A 500 mm wide food belt turns round this roller shell at each end of its conveyor and has to stay in the middle by itself. The shell is welded to two discs of 93.6 mm diameter and 6 mm thickness on the shaft, whose outer faces lie 250 mm either side of the belt's middle. The side frames stand 260 mm from the middle, and the conveyor's layout sets the roller's diameter at 100 mm. On the frames' inner faces the domed heads of the bearings' bolts, 24 mm across and 5.4 mm high, sit 45 mm from the shaft's axis. Guide strips for the belt's edges pass over both rollers: they begin 252.5 mm from the middle, with their undersides level with the top of the 100 mm diameter. At the gearmotor's full 30 N m the belt pulls on the roller with about 1.3 kN in all. It is rinsed every day. With two in each of 40 conveyors, 80 are needed a year.

The belt must centre itself, so the shell is crowned. The middle half is cylindrical at 100 mm, and each outer quarter tapers to 99 mm at the end. A belt that drifts is led back towards the larger diameter.

The shell is stainless tube, sawn and turned, with a 3 mm wall and a 94 mm bore. The discs then have 0.2 mm all round, a good gap for welding. Between the discs 1.3 kN gives about 80 N m, or 4 MPa, so the wall is set by turning and welding rather than by strength. At the tapered ends 2.5 mm is left.

The length is 504 mm, 2 mm more than the belt on each side, so the edge of a centred belt doesn't hang over. That leaves 8 mm to each side frame, but only 2.6 mm to the bolt heads on it. The guide strips begin 0.5 mm further out than the shell, and the taper keeps its ends 0.5 mm below them, so the shell can't be made longer. The discs sit 2 mm inside the ends, which leaves a corner for the weld.

CAD program (FreeCAD, mm):

```python
"""Product roller."""

import FreeCAD as App
import Part
from FreeCAD import Vector

ROLLER_LAP = 2
ROLLER_WALL = 3
ROLLER_CROWN = 0.5
PRODUCT = {"belt": 500, "roller": 100}

c = PRODUCT

half, outer, inner = c["belt"] / 2 + ROLLER_LAP, c["roller"] / 2, c["roller"] / 2 - ROLLER_WALL
crown = [
    Part.makeCone(outer - ROLLER_CROWN, outer, half / 2, Vector(0, 0, -half)),
    Part.makeCylinder(outer, half, Vector(0, 0, -half / 2)),
    Part.makeCone(outer, outer - ROLLER_CROWN, half / 2, Vector(0, 0, half / 2)),
]
bore = Part.makeCylinder(inner, 2 * half, Vector(0, 0, -half))
tube = crown[0].multiFuse(crown[1:]).removeSplitter().cut(bore).removeSplitter()

result = tube
Part.show(result)
```
